- Closes one end of a splash enclosure on a grinder's moving table; each enclosure has two ends.
- Datum: middle of the floor sheet's end edge, at its top face.
- The floor's end edge is 432 mm long. Beyond it the corners are cut at 45 degrees, back to the front and rear walls, whose outer faces are 480 mm apart.
- The walls' end edges lean inwards by 9 degrees. They start 26 mm in from the floor's end and finish 78 mm in, 329 mm up.
- The top of the enclosure is open.
- All seams to floor and walls are permanent and must keep spray in.
- Coolant and grit inside, elbows outside, reversals at 25 m/min.
- 600 a year.

The floor's cut corners already suggest the shape: a flat panel with its sides turned in at 45 degrees. I fold it from one 2 mm DC01 sheet, so besides two short mitres at the top, the only seams are those to the floor and walls.

The flat part is 432 mm wide, the same as the floor's end. Each side flap goes 24 mm in and 24 mm out, which brings the panel to the walls' 480 mm. The whole panel is fitted leaning in by 9 degrees.

The top edge is free, and a flat sheet would shake there at each reversal. A third flap, also at 45 degrees, stiffens it and turns spray back inside. It ends about 328 mm up, level with the walls. The flaps are mitred where they meet, and their bends stop 3 mm short of the corners, so the sheet folds without tearing. Mitres cut from the ends of the bends would stand open by about 5 mm at the bends and 1 mm at the free edge, and spray would get out there. A gap of 5 mm is too wide to weld well in 2 mm sheet, so each mitred edge is cut 2.7 mm longer at the bend, tapering to nothing at the free edge. That leaves about 1 mm all along, and a relief hole of about 3 mm at the bend corner. Both mitres, with their holes, are welded shut, with filler, before the panel is painted.

The panel is symmetrical, so the same piece, turned round, fits the other end. Laser and press brake need no special tools, and paint protects the steel.

CAD program (OpenSCAD, mm):

```openscad
// Enclosure end. Its sides and top are bent in by 45 degrees, and mitred.
// Both mitres, with the relief holes at their corners, are welded shut before paint.

$fn = 96;

SHEET = 2;
ENCLOSURE_Y = [113, 593];
END_HEIGHT = 312;
END_BEVEL = 24;

half = (ENCLOSURE_Y[1] - ENCLOSURE_Y[0]) / 2 - END_BEVEL;
flap = END_BEVEL * sqrt(2);
radius = SHEET;  // inside the bends
mitre = 0.3;  // how far short of the bend corners the mitred edges start

function arc(centre, r, from, to, steps = $fn / 8) =
    [for (i = [0 : steps])
        let (a = from + (to - from) * i / steps)
        centre + r * [cos(a), sin(a)]];

// The end of a sheet that is bent by 45 degrees at a height, from its outer skin to its inner one.
function bend(height) =
    let (
        outer = radius + SHEET,
        centre = [-outer, height - outer * tan(22.5)],
        tip = [-2, height + 2]
    )
    concat(
        arc(centre, outer, 0, 45),
        [tip, tip - SHEET / sqrt(2) * [1, 1]],
        arc(centre, radius, 45, 0)
    );

function mirrored(points) =
    [for (i = [len(points) - 1 : -1 : 0]) [points[i][0], -points[i][1]]];

// The plate, with the bends of its sides
module side_bends() {
    translate([0, 0, 0.55])
        linear_extrude(END_HEIGHT - 3 - 0.55)
            polygon(concat(bend(half), mirrored(bend(half))));
}

// The plate, with the bend of its top
module top_bend() {
    rotate([90, 0, 0])
        linear_extrude(2 * (half - 3), center = true)
            polygon(concat([[0, 0.35]], bend(END_HEIGHT), [[-SHEET, 0.35]]));
}

module top_flap() {
    translate([0, 0, END_HEIGHT])
        rotate([45, 0, 90])
            translate([0, 0, -SHEET])
                linear_extrude(SHEET)
                    polygon([
                        [half - mitre, 2.5],
                        [half + END_BEVEL - 2, flap],
                        [-(half + END_BEVEL - 2), flap],
                        [-(half - mitre), 2.5]
                    ]);
}

module side_flap() {
    translate([0, half, 0])
        rotate([0, -90, 45])
            linear_extrude(SHEET)
                polygon([
                    [0.55, 2.5],
                    [END_HEIGHT - mitre, 2.5],
                    [END_HEIGHT + END_BEVEL - 2, flap],
                    [4.1, flap]
                ]);
}

union() {
    side_bends();
    top_bend();
    top_flap();
    side_flap();
    mirror([0, 1, 0]) side_flap();
}
```
